In a small oil gear pump this part lies on top of the gear chamber and carries the upper bearings. Datum: drive axis and lower face; y points to the delivery side.

- Two shafts with 5.97 mm journals: the drive shaft at (0, 0) passes through; the idler at (-10.3, 0) ends 8 mm up and drains through its own hollow middle. Each bearing takes about 55 N at 2700 rpm, in oil.
- A 6 x 16 x 5 mm lip seal for the drive shaft, held in from above by a carrier with a 54 mm face. The 6 mm journal ends at 20.9 mm, and a coupling turns from 22.9 mm up.
- The seal may see suction pressure only. The suction slot in the chamber below is 4 mm wide and runs from (0, -16) to (-5.15, 0).
- Delivery at 2.0 MPa leaves upward at (0, 16).
- Four M4 screws at 45° and two 4 mm dowels at 200° and 340°, all on a 40 mm circle, pass through.
- 3,000 a year.

Two flat sealing faces and two accurate bearings decide the material. Grey iron grinds flat and runs well against hard journals in oil, so the bearings are simply reamed 6 mm bores. They are finished in one set-up with the dowel holes, which keeps the shafts in line with the parts below. The load is low: 55 N on about 6 x 6.5 mm is 1.4 MPa.

The disc is 54 mm across, like the carrier's face. Its 20 mm height is the drive bearing at 13.5 mm, a 1.5 mm space and the 5 mm seal, whose recess has a lead-in cone. This keeps the seal's lip on the full journal and the disc clear of the coupling.

Oil that creeps up the bearing collects in the space under the seal. A 2 mm hole at (-3.6, -5.4) takes it down into the suction slot, so no pressure builds there. The idler's bearing is blind. A 4 mm hole at (0, 16) carries the delivery.

The part in CadQuery (millimetres):

```python
"""Pump body."""

from math import cos, radians, sin, tan
import cadquery as cq

PUMP_D = 54
BODY_T = 20
CENTRES = 10.3
BEARING_D = 6
JOURNAL_L = 8
AXES = [(0, 0), (-CENTRES, 0)]
PUMP_PCD = 40
DOWEL_ANGLES = (200, 340)
DOWEL_D = 4
PORT_Y = 16
PORT_D = 4
SEAL_D = 16
SEAL_T = 5
SEAL_ROOM = (14, 6.5)
DRAIN_D = 2
DRAIN_AT = (-3.6, -5.4)


def circle_of(pcd, count=4, start=45):
    return [(pcd / 2 * cos(radians(start + k * 360 / count)), pcd / 2 * sin(radians(start + k * 360 / count))) for k in range(count)]


PUMP_HOLES, DOWELS = circle_of(PUMP_PCD), [circle_of(PUMP_PCD, 1, angle)[0] for angle in DOWEL_ANGLES]


def turned(*profile):
    return cq.Workplane("XZ").polyline(profile).close().revolve(360, (0, 0), (0, 1))


# seal pocket with a 30 degree lead-in and the room below the seal
seal_pocket = turned(
    (0, BODY_T),
    (SEAL_D / 2 + 0.5, BODY_T),
    (SEAL_D / 2, BODY_T - 0.5 / tan(radians(30))),
    (SEAL_D / 2, BODY_T - SEAL_T),
    (SEAL_ROOM[0] / 2, BODY_T - SEAL_T),
    (SEAL_ROOM[0] / 2, BODY_T - SEAL_ROOM[1]),
    (0, BODY_T - SEAL_ROOM[1]),
)

# blind bearing, reamed short of the drilled bottom
drill_d = BEARING_D - 0.2
blind_bearing = turned(
    (0, 0),
    (BEARING_D / 2, 0),
    (BEARING_D / 2, JOURNAL_L + 1),
    (drill_d / 2, JOURNAL_L + 1),
    (drill_d / 2, JOURNAL_L + 2),
    (0, JOURNAL_L + 2 + 0.18 * drill_d),
).translate((*AXES[1], 0))

body = (
    cq.Workplane("XY")
    .circle(PUMP_D / 2)
    .extrude(BODY_T)
    .faces(">Z")
    .workplane(origin=(0, 0, 0))
    .pushPoints(PUMP_HOLES)
    .hole(4.5)
    .pushPoints([AXES[0]])
    .hole(BEARING_D)
    .pushPoints(DOWELS)
    .hole(DOWEL_D)
    .pushPoints([(0, PORT_Y)])
    .hole(PORT_D)
    .pushPoints([DRAIN_AT])  # keeps the seal at suction pressure
    .hole(DRAIN_D)
    .cut(seal_pocket)
    .cut(blind_bearing)
)

result = body
```
